Three star trackers on a satellite need shading from the Sun and from bright surfaces nearby. The shade fits on the tracker's straight aluminium tube, 60 in outside diameter, whose mouth is 54 across. Measured from the mouth's plane and axis, light from more than 60° off the axis must not reach the mouth, while a cone opening 20° from the mouth's edge stays clear. It sees 6 g at launch, then vacuum and large temperature swings; three are made a year.

Two angles fix the shape. I put the front lip 60 ahead of the mouth with an opening 106 across. Light that just passes the lip and reaches the far edge of the mouth comes in at atan(80 / 60) = 53°, so anything steeper is shut out unless it bounces. From the near edge the view stays clear to atan(26 / 60) = 23°.

Behind the cone a collar grips the tube over 20 mm, with a bore of 60.2 that leaves 0.1 all round for adhesive. That is about 3,800 mm² of bond for a light piece, and no screw enters the tracker.

It is turned from 6061 bar in two set-ups. Cone, collar and lip share one axis, and aluminium grows with the tube, which spares the glue line. Black paint swallows some 95% of the light that strikes the inside. The rest scatters, partly into the mouth, which looks onto the cone's inner wall, so the 53° holds for direct light only. Light from beyond 60° still gets in by that bounce, and there the part as drawn misses the brief. Sharp-edged grooves must be turned into the inner wall, so deep and close that the mouth sees no face the Sun strikes. Light then needs two bounces, which leave about 0.05 × 0.05 = 0.25% of it, besides a glint from the edges; whether the tracker bears that is still to be settled with its maker.

The part in FreeCAD (millimetres):

```python
"""Tracker baffle. z runs forward along the axis from the collar's rear end; the tracker's mouth lies at z = 20."""

import FreeCAD as App
import Part
from FreeCAD import Vector

lead_in = 0.5

# Half section (r, z) of a turned piece, anticlockwise; its outer square corners are chamfered.
section = [
    (30.1, lead_in), (30.1 + lead_in, 0),
    (34 - lead_in, 0), (34, lead_in),
    (34, 20),
    (58, 75),
    (58, 80 - lead_in), (58 - lead_in, 80),
    (53, 80),
    (30.1, 24),
]

half = Part.Face(Part.makePolygon([Vector(r, 0, z) for r, z in section + section[:1]]))
cone = half.revolve(Vector(0, 0, 0), Vector(0, 0, 1), 360)

result = cone
Part.show(result)
```
